A prosthetic socket of polypropylene needs a metal fitting under its floor, 300 a year. Datum: the axis of the connector that screws in from below, z up.

The connector has an M36 x 1.5 thread up to z 37 and a shoulder at z 22. It must lock at any angle and come loose again for service, with a hand key.

The socket's floor is flat from z 37.5 to 42.5. Its flat is 78 mm wide, centred 5.5 mm behind the axis. It has six 10.2 mm holes on a circle of 25 mm radius about the axis, the first straight ahead. A plate lies inside on the floor. Through it come six M5 screws, which end at z 34.7 and pull 4.5 kN each on spring washers. The plastic creeps, and must stay squeezed.

Bending reaches 131 N m at each step. Sweat gets here, and weight counts.

Creep decides the top face. Six bosses of 10 mm stand 4 mm up into the holes of the floor, which is 5 mm thick. They give the M5 screws 6.8 mm of thread, yet stop 1 mm short of the plate, so all the pull goes on squeezing the plastic. Bending adds about 2 x 131 / (6 x 0.025) = 1.7 kN to the outermost screw, well under its 4.5 kN.

The flange is 82 mm wide, covers the whole flat and thins to a 0.8 mm rim through a dished underside, which saves weight.

Below it hangs a threaded collar, 43 mm wide and 8 mm high. Two saw cuts free half of this ring, and one M4 screw through its lug pinches the connector's thread at any angle.

The main shape is round, so it is turned from 7075-T6 bar. The lug and bosses are milled, the cuts sawn, and the piece is anodised against sweat.

CAD program (CadQuery, mm):

```python
"""Anchor."""

import cadquery as cq

LUG_HALF = 8
CLAMP_LUG_ROOT = 3.5
CLAMP_SCREW_ROOM = 7.5
SOCKET_THREAD = 36
RECEIVER_SHOULDER = 22
SOCKET_AXIS, SOCKET_END, SOCKET_END_R = -5.5, 37.5, 41
ANCHOR_D, ANCHOR_COLLAR_H, ANCHOR_SLIT, ANCHOR_RIM, ANCHOR_DISH_R, ANCHOR_TURN = 43, 8, 1, 0.8, 12, -30
ANCHOR_LUG_END, ANCHOR_SCREW_X = -28, -23.5
PLATE_SCREWS = 6
PLATE_SCREW_R = 25
PLATE_BOSS_D = 10
PLATE_BOSS_H = 4
PLATE_THREAD_L = 8.1
PLATE_DRILL_L = 9.3

BOSS_TOP = SOCKET_END + PLATE_BOSS_H
COLLAR_TOP = RECEIVER_SHOULDER + ANCHOR_COLLAR_H
DISH_BOTTOM = COLLAR_TOP + ANCHOR_SLIT

dish = (
    cq.Workplane("XZ", origin=(SOCKET_AXIS, 0, 0))
    .moveTo(0, DISH_BOTTOM)
    .lineTo(SOCKET_END_R - 10, DISH_BOTTOM)
    .radiusArc((SOCKET_END_R, SOCKET_END - ANCHOR_RIM), -ANCHOR_DISH_R)
    .lineTo(SOCKET_END_R, SOCKET_END)
    .lineTo(0, SOCKET_END)
    .close()
    .revolve(360, (0, 0, 0), (0, 1, 0))
)

# the collar is a ring and its lug
lug = cq.Workplane("XY", origin=(ANCHOR_LUG_END, 0, RECEIVER_SHOULDER)).box(
    -ANCHOR_LUG_END, 2 * LUG_HALF, ANCHOR_COLLAR_H + ANCHOR_SLIT, centered=(False, True, False)
)
root_x = -((ANCHOR_D / 2) ** 2 - LUG_HALF**2) ** 0.5
collar = (
    cq.Workplane("XY", origin=(0, 0, RECEIVER_SHOULDER))
    .circle(ANCHOR_D / 2)
    .extrude(ANCHOR_COLLAR_H + ANCHOR_SLIT)
    .union(lug)
    .edges("|Z")
    .edges(cq.selectors.BoxSelector(
        (root_x - 1, -LUG_HALF - 1, RECEIVER_SHOULDER), (root_x + 1, LUG_HALF + 1, DISH_BOTTOM)
    ))
    .fillet(CLAMP_LUG_ROOT)
)

# two saw cuts free half the ring, which pinches the connector's thread
collar = collar.cut(
    cq.Workplane("XY", origin=(-ANCHOR_D, 0, COLLAR_TOP))
    .box(ANCHOR_D, 2 * ANCHOR_D, ANCHOR_SLIT, centered=(False, True, False))
).cut(
    cq.Workplane("XY", origin=(-ANCHOR_D, 0, RECEIVER_SHOULDER))
    .box(ANCHOR_D, 2 * ANCHOR_SLIT, ANCHOR_COLLAR_H, centered=(False, True, False))
)

# clamp screw: room for the head, clearance in the near half, thread in the far half
screw = cq.Workplane("XZ", origin=(ANCHOR_SCREW_X, LUG_HALF, RECEIVER_SHOULDER + ANCHOR_COLLAR_H / 2))
collar = (
    collar
    .cut(screw.circle(CLAMP_SCREW_ROOM / 2).extrude(-LUG_HALF))
    .cut(screw.circle(4.5 / 2).extrude(LUG_HALF))
    .cut(screw.circle(4 / 2).extrude(3 * LUG_HALF))
)

plate_holes = cq.Workplane("XY", origin=(0, 0, BOSS_TOP)).polarArray(
    PLATE_SCREW_R, ANCHOR_TURN + 180 / PLATE_SCREWS, 360, PLATE_SCREWS
)

anchor = (
    dish
    .union(collar.rotate((0, 0, 0), (0, 0, 1), ANCHOR_TURN))
    .cut(cq.Workplane("XY").circle(SOCKET_THREAD / 2).extrude(BOSS_TOP))
    .union(plate_holes.circle(PLATE_BOSS_D / 2).extrude(-PLATE_BOSS_H))
    .cut(plate_holes.circle(5 / 2).extrude(-PLATE_THREAD_L))
    .cut(plate_holes.circle(4.2 / 2).extrude(-PLATE_DRILL_L))
)

result = anchor
```
